Inside a drone's battery, four lithium-ion cells stand side by side with their ends in one plane, on a 23 mm square. Two neighbours one above the other form a parallel pair. Connect that pair to the pair beside it, in series, by spot welding.

The current from pair to pair is 22 A in hover and 57 A at full thrust, for seconds. The cells are 21.6 mm across. Their plus caps are 10 mm wide, and an insulating ring covers the can's rim round each cap. The battery's wall is only 0.6 mm from the cell ends. The next pair's centres lie 23 mm further on, at another voltage, and must not be touched even if the battery is shaken. Each battery takes three of these, so 180 a year.

The part is a flat plate, laser-cut from nickel-plated steel strip. Steel has enough resistance to spot-weld easily, and the plating keeps off rust.

At 0.3 mm it fills half of the 0.6 mm beside the wall. The plate is 39 × 35 mm. Between the pairs the full 35 mm carries the current: 57 A over 10.5 mm² is 5.4 A/mm². Over the 23 mm path that is about 0.3 mΩ, or 1 W at peak and 0.15 W in hover.

The plate ends 8 mm past the outer cell centres, so 23 − 8 − 10.8 = 4.2 mm remains to the next pair's cans.

Over each cell a slot, 8 × 1.2 mm, parts the two weld spots. It sends the welding current down through the cell's end instead of across the strip, and it fits within the 10 mm cap. The 2 mm corners won't cut the insulating rings.

CAD program (CadQuery, mm):

```python
"""Link strap."""

import cadquery as cq

CELL_PITCH = 23
STRAP_T = 0.3
STRAP_W = 16
STRAP_END = 6
columns = 2
tab = 0

strap = (
    cq.Workplane("XY")
    .center(0, tab / 2)
    .rect(STRAP_W + (columns - 1) * CELL_PITCH, 2 * STRAP_END + CELL_PITCH + tab)
    .extrude(STRAP_T)
    .edges("|Z")
    .fillet(2)
)

slots = (
    cq.Workplane("XY")
    .rarray(CELL_PITCH, CELL_PITCH, columns, 2)
    .slot2D(8, 1.2, 90)  # parts the two spot welds
    .extrude(STRAP_T)
)

result = strap.cut(slots)
```
